Under a small camera drone, this cover closes the bay of the video module and forms the lower half of the camera's bearings. We need 100,000 a year.

Datum: ground z = 0, x toward the tail, y = 0 on the centreline; mm.

- Lower body's rim: 33 wide; z 20.2 from its front end at x = -31.7 to -23.2, z 17 from x = -21.7 to 18.2.
- Bosses for 1.7 mm screws end at z 12.5, at (-24.3, ±11.5) and (12.5, ±11.5).
- Camera axis: along y at x = -40.2, z = 20.2. Journals Ø4.5 to |y| 13.8, then Ø3.1 with a 3 x 1 O-ring at |y| 14.5. The body has the upper half-bearings: Ø4.7 bore, |y| 13.2 to 15.3. Friction must hold the tilt.
- With the camera level, two lugs (|y| 3.6 to 5, underside z 19.2, reaching x = -30.6) must come to rest.
- Video board: 28 x 20 x 0.8, x = -19.5 to 8.5, underside z 11.5, Ø1.6 holes at (-17, 7.5) and (6, -7.5); gives off 0.9 W. Two pegs on the body end 0.1 above it, at (-17, -7.5) and (6, 7.5).
- Stay 6 mm clear of the ground.

The camera has to go in without springing its bearings open, so the eyes are split on the tilt axis and this cover carries their lower halves on short stalks. The ring measures 3.1 + 2 = 5.1 mm over its cord. In the 4.7 mm bore each side is squeezed by 0.2 mm, a fifth of the cord, which gives the friction.

An ABS injection moulding with 1 mm walls suits this tub, because all of it draws along z. The front rim is cut down to z 19.2 where the lugs land, and so becomes the level stop.

Four wells let the screws in from below. Their heads seat at z 11, above the sole, which is 8.3 mm off the ground at its lowest.

The video board lies on four seats. Two carry Ø1.4 pins for its holes; over the other two, the body's pegs keep it down. Six slots, 16 x 1.5 mm, let its heat out under it.

CAD program (CadQuery, mm):

```python
"""Belly cover."""

from math import atan2, cos, radians, sin, tan
import cadquery as cq

WALL = 1.0
DRAFT = 0.7
SLOPE = tan(radians(DRAFT))
LARGE = 1.7  # thread-forming screws
CLEAR = {LARGE: 1.9}
WELL = {LARGE: 3.5}
WELL_BOSS = {LARGE: 5.6}
DECK_Z = 17
KEEL_HALF, KEEL_FRONT, BELLY_END = 16.5, -31.7, 18.2
BELLY_SCREWS, BELLY_SEAT, BELLY_JOINT = [(-24.3, 11.5), (12.5, 11.5)], 11, 12.5
BELLY_BOTTOM, BELLY_BEND = [(-27.8, 8.3), (6, 8.4), (BELLY_END - 0.2, 9.6)], 60
BELLY_VENTS, BELLY_VENT_PITCH = 6, 3.6
PIVOT_X = -40.2
PIVOT_Z = 20.2
EYE_KNOB_D, EYE_KNOB_Y = 8, (13.2, 16.6)
EYE_BORE = 4.7
STALK_WEB = (4.6, 11.6)
LUG_HALF = 1
LUG_Y = (3.6, 5)
BELLY_RIM = [(-50, PIVOT_Z), (-23.2, PIVOT_Z), (-21.7, DECK_Z), (BELLY_END + 2, DECK_Z)]
EYE_WALL = 1.3
WIFI_X = (-19.5, 8.5)
WIFI_Z = 11.5
WIFI_PINS = [(-17, 7.5), (6, -7.5)]


def pairs(points):
    return [(x, side * y) for x, y in points for side in (1, -1)]


def tapered(corners, low, high, true_at):
    """A drafted convex prism along z that has the outline's size at true_at and narrows upward."""
    return (
        cq.Workplane("XY", origin=(0, 0, low))
        .polyline(corners)
        .close()
        .offset2D((true_at - low) * SLOPE, "intersection")
        .extrude(high - low, taper=DRAFT)
    )


def pegs(points, d, root, tip):
    """Drafted bosses or holes that rise along z, d across at their tips."""
    height = tip - root
    cone = cq.Solid.makeCone(d / 2 + height * SLOPE, d / 2, height, cq.Vector(0, 0, root), cq.Vector(0, 0, 1))
    return cq.Workplane("XY").pushPoints(points).eachpoint(lambda loc: cone.moved(loc))


def block(x0, x1, y0, y1, z0, z1):
    return cq.Workplane("XY").box(x1 - x0, y1 - y0, z1 - z0, centered=False).translate((x0, y0, z0))


def belly_skin(depth=0):
    (front_x, front_z), (bend_x, bend_z), (end_x, end_z) = BELLY_BOTTOM
    before = atan2(bend_z - front_z, bend_x - front_x)
    after = atan2(end_z - bend_z, end_x - bend_x)
    reach = BELLY_BEND * tan((after - before) / 2)  # from the bend's corner to the ends of its arc
    side = (
        cq.Workplane("XZ", origin=(0, 31, 0))
        .moveTo(KEEL_FRONT - 1.2, PIVOT_Z + 3.7)
        .lineTo(front_x, front_z)
        .lineTo(bend_x - reach * cos(before), bend_z - reach * sin(before))
        .tangentArcPoint((bend_x + reach * cos(after), bend_z + reach * sin(after)), relative=False)
        .lineTo(end_x, end_z)
        .lineTo(BELLY_END - 0.1, PIVOT_Z + 3.7)
        .close()
    )
    if depth:
        side = side.offset2D(-depth, "intersection")

    # drafted flanks, true to size at the deck
    low, high = 5, 26
    half_low = KEEL_HALF - depth + (low - DECK_Z) * SLOPE
    half_high = KEEL_HALF - depth + (high - DECK_Z) * SLOPE
    flanks = (
        cq.Workplane("YZ", origin=(-40, 0, 0))
        .polyline([(-half_low, low), (half_low, low), (half_high, high), (-half_high, high)])
        .close()
        .extrude(65)
    )
    skin = side.extrude(62).intersect(flanks)

    if not depth:

        def rounded(e):
            """The rim of the sole and the upright front corners."""
            c = e.Center()
            sole = e.BoundingBox().zmax < 10 and (abs(c.y) > 10 or abs(c.x + 5) > 20)
            corner = c.x < front_x and abs(c.y) > 10 and e.BoundingBox().zlen > 5
            return sole or corner

        skin = skin.edges().filter(rounded).fillet(1)
    return skin


def eye_gap():
    """The room beside the right eye and its stalk."""
    web_x, web_y = PIVOT_X + STALK_WEB[0], STALK_WEB[1]
    front, knob_y = PIVOT_X - 8, EYE_KNOB_Y[0]
    foot_x = web_x + 0.4 * web_y / (knob_y - web_y)
    heights = PIVOT_Z - 6, PIVOT_Z + 14, PIVOT_Z
    knob = tapered([(front, 0), (foot_x, 0), (web_x - 0.4, knob_y), (front, knob_y)], *heights)
    web = tapered([(front, 0), (KEEL_FRONT + 2, 0), (KEEL_FRONT + 2, web_y), (front, web_y)], *heights)
    return knob.union(web)


def eye_bore():
    low, high = EYE_KNOB_Y[0] - 1, EYE_KNOB_Y[1] - EYE_WALL
    return cq.Workplane("XZ", origin=(PIVOT_X, high, PIVOT_Z)).circle(EYE_BORE / 2).extrude(high - low)


def camera_eye():
    """The lower half of the right eye with its stalk."""
    inner, outer = EYE_KNOB_Y[0] - 0.2, EYE_KNOB_Y[1]
    low, high = PIVOT_Z - 5, PIVOT_Z + 1
    face_y = outer - 0.06
    trim = (
        cq.Workplane("YZ", origin=(PIVOT_X - 6, 0, 0))
        .polyline([(0, low), (face_y, low), (face_y + (high - low) * SLOPE, high), (0, high)])
        .close()
        .extrude(12)
    )
    return (
        cq.Workplane("XY", origin=(PIVOT_X, 0, PIVOT_Z))
        .polyline([(0, inner), (EYE_KNOB_D / 2, inner), (EYE_KNOB_D / 2 - 0.1, outer + 0.1), (0, outer + 0.1)])
        .close()
        .revolve(360, (0, 0, 0), (0, 1, 0))
        .intersect(trim)
        .faces(">Y")
        .edges("not %LINE")
        .chamfer(0.35)
        .union(block(PIVOT_X, KEEL_FRONT + 1.1, STALK_WEB[1] - 0.2, outer - 1.4, PIVOT_Z - 2.6, PIVOT_Z + 2.6))
        .cut(eye_gap())
        .cut(eye_bore())
        .cut(block(PIVOT_X - 10, KEEL_FRONT + 5, 0, outer + 5, PIVOT_Z, PIVOT_Z + 10))
    )


def lug_rest():
    return block(KEEL_FRONT - 2, KEEL_FRONT + 3, -LUG_Y[1] - 0.4, LUG_Y[1] + 0.4, PIVOT_Z - LUG_HALF, PIVOT_Z + 2)


def make_belly_cover():
    above_rim = (
        cq.Workplane("XZ", origin=(0, 45, 0))
        .polyline([*BELLY_RIM, (25, 30), (-50, 30)])
        .close()
        .extrude(90)
    )
    belly = belly_skin().cut(belly_skin(WALL)).cut(above_rim).cut(lug_rest())

    eye = camera_eye()
    belly = belly.union(eye).union(eye.mirror("XZ"))

    screws = pairs(BELLY_SCREWS)
    belly = belly.union(pegs(screws, WELL_BOSS[LARGE], 9.3, BELLY_JOINT))

    # seats of the WiFi module
    belly = belly.union(pegs(pairs(WIFI_PINS), 3, 9, WIFI_Z))
    pins = (
        cq.Workplane("XY", origin=(0, 0, WIFI_Z - 0.5))
        .pushPoints(WIFI_PINS)
        .circle(1.4 / 2)
        .extrude(2.3)
        .faces(">Z")
        .edges()
        .chamfer(0.3)
    )
    belly = belly.union(pins)

    # counterbored screw holes
    screw_holes = (
        cq.Workplane("XY", origin=(0, 0, BELLY_SEAT))
        .pushPoints(screws)
        .circle(CLEAR[LARGE] / 2)
        .extrude(BELLY_JOINT + 1 - BELLY_SEAT)
    )
    belly = belly.cut(pegs(screws, WELL[LARGE], 7, BELLY_SEAT)).cut(screw_holes)

    vents = (
        cq.Workplane("XY", origin=(sum(WIFI_X) / 2, 0, 7))
        .rarray(BELLY_VENT_PITCH, BELLY_VENT_PITCH, BELLY_VENTS, 1)
        .slot2D(16, 1.5, 90)
        .extrude(3.5)
    )
    return belly.cut(vents)


result = make_belly_cover()
```
